Rear tyre of a 6.5 kg sewer crawler, to grip slimy pipe from 200 mm bore upwards as well as flat floor, with up to 4 N m of drive and knocks of 520 N. It is chained 1:1 to a front wheel 120 mm across that touches the pipe on an arc of 9 mm radius, centred 51 mm from the axle and 53 mm from the vehicle's middle plane, and both must roll alike in every pipe. From the tyre's own middle plane, which lies 51 mm out, the rim is a 70 mm cylinder with a 76 mm flange at -18.5 mm and a wheel cap at +20.2; the hull's side is at -23, in a round well of 63 mm radius. Sixty are needed a year.

Equal rolling fixes the outer shoulder: it gets the same 9 mm arc in the same place, 2 mm outside the tyre's middle. A 200 mm pipe touches it at asin(53/91) = 36 degrees. The arc runs on to 45 degrees, and a straight 45 degree flank beyond it stays off the wall.

NBR stands up to oily sewage. The tyre is pressed and vulcanised onto its rim, so no bead can slip under torque.

Two rows of 14 lugs, 13 mm wide and 4.5 deep, stand half a pitch apart, and the mould parts between the rows. The outer row starts from a round rib at 48 mm radius.

Solid rubber would be stiff, so 14 cells are cored 26 mm deep from the inner side. They taper from 10 to 8.8 mm, which lets the mould's pins draw out, and leave at least 6.5 mm of rubber under the flat of the tread grooves. The tyre is 40 mm wide and clears the hull by 3 mm.

The part in FreeCAD (millimetres):

```python
"""Tyre."""

import math
import FreeCAD as App
import Part
from FreeCAD import Vector

WHEEL_R = 60
TYRE_Y, OMNI_Y = 51, 53  # middle planes of the rear and front wheels
ROLLER_D = 18
TYRE_W, BEAD_W, RIM_D = 40, 37, 70
SIDEWALL_R, SHOULDER_R = 42, 9
FLANK_ANGLE, FLANK_ROOT_R = 45, 43  # the flank beyond the shoulder's arc stays off the wall; its grooves slope toward this radius, but run out on the rib before it
LUGS, LUG_DEPTH, LUG_W = 14, 4.5, 13
RIB_R, RIB_ROUND, RIB_DEPTH = 48, 3, 9  # the outer sidewall ends in a round rib, from which the lugs start
CELL_PCD, CELL_D, CELL_DEPTH = 88, 10, 26  # cells cored from the inner side soften the tyre
RIM_FLANGE = 76
O, Z = Vector(0, 0, 0), Vector(0, 0, 1)


def section(corners):
    """The half section of a round piece through (radius, z) or (radius, z, corner radius), ready to revolve about z."""
    points = [Vector(c[0], 0, c[1]) for c in corners]
    ends, arcs = [], []
    for i, (p, c) in enumerate(zip(points, corners)):
        if len(c) < 3:
            ends.append((p, p))
            continue
        r = c[2]
        u = (points[i - 1] - p).normalize()
        v = (points[(i + 1) % len(points)] - p).normalize()
        half = u.getAngle(v) / 2
        start, end = p + u * (r / math.tan(half)), p + v * (r / math.tan(half))
        middle = p + (u + v).normalize() * (r / math.sin(half) - r)
        ends.append((start, end))
        arcs.append((i, Part.Arc(start, middle, end).toShape()))
    arcs = dict(arcs)
    edges = []
    for i, (start, end) in enumerate(ends):
        if i in arcs:
            edges.append(arcs[i])
        edges.append(Part.LineSegment(end, ends[(i + 1) % len(ends)][0]).toShape())
    return Part.Face(Part.Wire(edges))


def tyre_section(sunk):
    """Over the lugs, or so much under them."""
    bead, wall, tread, outer_r = BEAD_W / 2, TYRE_W / 2, WHEEL_R - sunk, ROLLER_D / 2 - sunk
    crown_end = OMNI_Y - TYRE_Y + outer_r * math.tan(math.radians(FLANK_ANGLE / 2))
    flank_end = FLANK_ROOT_R if sunk else tread - (wall - crown_end) * math.tan(math.radians(FLANK_ANGLE))
    return section([(RIM_D / 2, -bead), (RIM_FLANGE / 2 + 1, -bead), (SIDEWALL_R, -wall), (tread, -wall, SHOULDER_R - sunk), (tread, crown_end, outer_r),
                    (flank_end, wall), (SIDEWALL_R, wall), (RIM_FLANGE / 2 + 1, bead), (RIM_D / 2, bead)])


blocks = []
for bottom, start in ((0, 0), (-TYRE_W, 180 / LUGS)):  # two rows, half a pitch apart
    block = Part.makeBox(WHEEL_R + 1 - SIDEWALL_R, LUG_W, TYRE_W, Vector(SIDEWALL_R, -LUG_W / 2, bottom))
    blocks += [block.rotated(O, Z, start + i * 360 / LUGS) for i in range(LUGS)]
lugs = blocks[0].multiFuse(blocks[1:]).removeSplitter()
lugs = lugs.common(tyre_section(0).revolve(O, Z, 360)).removeSplitter()

tyre = tyre_section(LUG_DEPTH).revolve(O, Z, 360)
tyre = tyre.fuse(lugs).removeSplitter()
rib = section([(SIDEWALL_R, TYRE_W / 2), (RIB_R, TYRE_W / 2, RIB_ROUND), (RIB_R + 1, TYRE_W / 2 - RIB_DEPTH), (SIDEWALL_R, TYRE_W / 2 - RIB_DEPTH)])
tyre = tyre.fuse(rib.revolve(O, Z, 360)).removeSplitter()
cell = Part.makeCone(CELL_D / 2, CELL_D / 2 - 0.6, CELL_DEPTH, Vector(CELL_PCD / 2, 0, -TYRE_W / 2))
tyre = tyre.cut([cell.rotated(O, Z, i * 360 / LUGS) for i in range(LUGS)]).removeSplitter()

result = tyre
Part.show(result)
```
